- A see-through cover over the infeed end of a fruit conveyor. It keeps hands out and carries a camera that looks down at the fruit.
- Datum: the end shaft's axis, x outward along the conveyor, y up.
- Side plates: outer faces 409.5 mm apart, top edges at y = 156. Each has M6 threads at (−160, 134) and (80, 134).
- Inboard of x = −200, wear strips overhang the plates outward, up to y = 164.5.
- Inner end: a guard panel's face at x = −522, with a cut-out 423 mm wide, up to y = 351.
- Outer end: a steel tunnel begins at x = 106, its roof's underside at y = 344.
- Fruit passes up to y = 265.
- Camera: 380 g, at x = −250 on the centreline. It needs a 56 mm view, and has two M6 holes 90 mm apart across the conveyor.
- Hosed down daily. 15 made a year.

One sheet can make the roof and both sides with two bends, so no seam collects dirt. I choose clear PET, 5 mm thick: it cuts cleanly by laser, where polycarbonate browns, and bends hot without a mould. The inner bend radius is 5 mm.

The sides stand on the plates' outer faces. From x = −195 to 104 they lap 45 mm down over the plates and take the screws. Further in they stop at y = 166, 2 mm above the wear strips.

The roof's top is at y = 349. This leaves 2 mm under the panel's cut-out and puts the underside at 344, level with the tunnel. The outer end stops 2 mm before the tunnel. The screw holes are 8 mm for M6, so the plastic can grow when washed warm. The roof has the 56 mm opening and two 8 mm holes for the camera.

The model, in FreeCAD:

```python
"""Infeed hood."""

import math
import FreeCAD as App
import Part
from FreeCAD import Vector

POST = 100
POST_PITCH = 1300
SIDE_T = 4.76
PANEL_GAP = 2
BOSS_L = 20
HOOD_TOP, HOOD_T, HOOD_BEND, HOOD_HOLE, HOOD_LAP = 945, 5, 5, 8, 45  # HOOD_TOP is a height above the floor, as SPROCKET_Z is
SPOOL_HOOD_TAB, SPOOL_HOOD_SCREWS = -195, [(-160, 134), (80, 134)]  # from the sprockets' shaft
CAMERA_D = 56
CAMERA_ON_HOOD = -250
EAR_PITCH = 90
SPAN = 400  # between the side plates
SPOOL_X = -30
SPROCKET_Z = 596
SPOOL_PITCH, RUN_PITCHES, WRAP_PITCHES = 133, 28, 4
CHAIN_H = 28
LINKS_A_PITCH = 2
GUIDE_WALL = 8
GUARD_FROM = 106
TEETH = 2 * WRAP_PITCHES * LINKS_A_PITCH
SPROCKET_R = SPOOL_PITCH / LINKS_A_PITCH / (2 * math.sin(math.pi / TEETH))
SPROCKET_X = RUN_PITCHES * SPOOL_PITCH / 2
TRACK = SPROCKET_R - CHAIN_H / 2  # the underside of the upper run
OUTSIDE = SPAN / 2 + SIDE_T
PANEL_X = POST_PITCH + POST / 2 + BOSS_L  # the inner face of an end panel
Y = Vector(0, 1, 0)
Z = Vector(0, 0, 1)

EARS = [(s * EAR_PITCH / 2, 0) for s in (-1, 1)]


def spool_hood_edge(start):
    """It passes over the wear strip, and laps onto the side plate almost as far as the tunnel."""
    lap, cap = TRACK - HOOD_LAP, TRACK + GUIDE_WALL + PANEL_GAP
    return [(start, cap), (SPOOL_HOOD_TAB, cap), (SPOOL_HOOD_TAB, lap), (GUARD_FROM - PANEL_GAP, lap)]


def round_top(solid, y, radius):
    """Rounds the two edges along x at height y."""
    edges = [e for e in solid.Edges if abs(e.CenterOfMass.y - y) < 1e-4 and e.BoundBox.XLength > 1]
    return solid.makeFillet(radius, edges)


edge = spool_hood_edge(PANEL_X - SPROCKET_X + SPOOL_X)  # the lower edge of a side, from the end panel outward
top = HOOD_TOP - SPROCKET_Z
roof_holes = [(CAMERA_ON_HOOD, 0, CAMERA_D)] + [(CAMERA_ON_HOOD, z, HOOD_HOLE) for z, _ in EARS]  # x, z and diameter

start, corner, low = edge[0][0], edge[-1][0], min(y for _, y in edge)
half = OUTSIDE + HOOD_T

# Bent from one sheet: a roof and two sides
outline = [Vector(x, y, -half) for x, y in edge + [(corner, top), (start, top)]]
outer = Part.Face(Part.makePolygon(outline + outline[:1])).extrude(Z * (2 * half))
outer = round_top(outer, top, HOOD_BEND + HOOD_T)

inner = Part.makeBox(corner - start + 2, top - HOOD_T - low + 1, 2 * OUTSIDE, Vector(start - 1, low - 1, -OUTSIDE))
inner = round_top(inner, top - HOOD_T, HOOD_BEND)

holes = [Part.makeCylinder(HOOD_HOLE / 2, 2 * SPAN, Vector(x, y, -SPAN), Z) for x, y in SPOOL_HOOD_SCREWS]
holes += [Part.makeCylinder(d / 2, HOOD_T + 2, Vector(x, top - HOOD_T - 1, z), Y) for x, z, d in roof_holes]

result = outer.cut(inner)
for hole in holes:
    result = result.cut(hole)
result = result.removeSplitter()
Part.show(result)
```
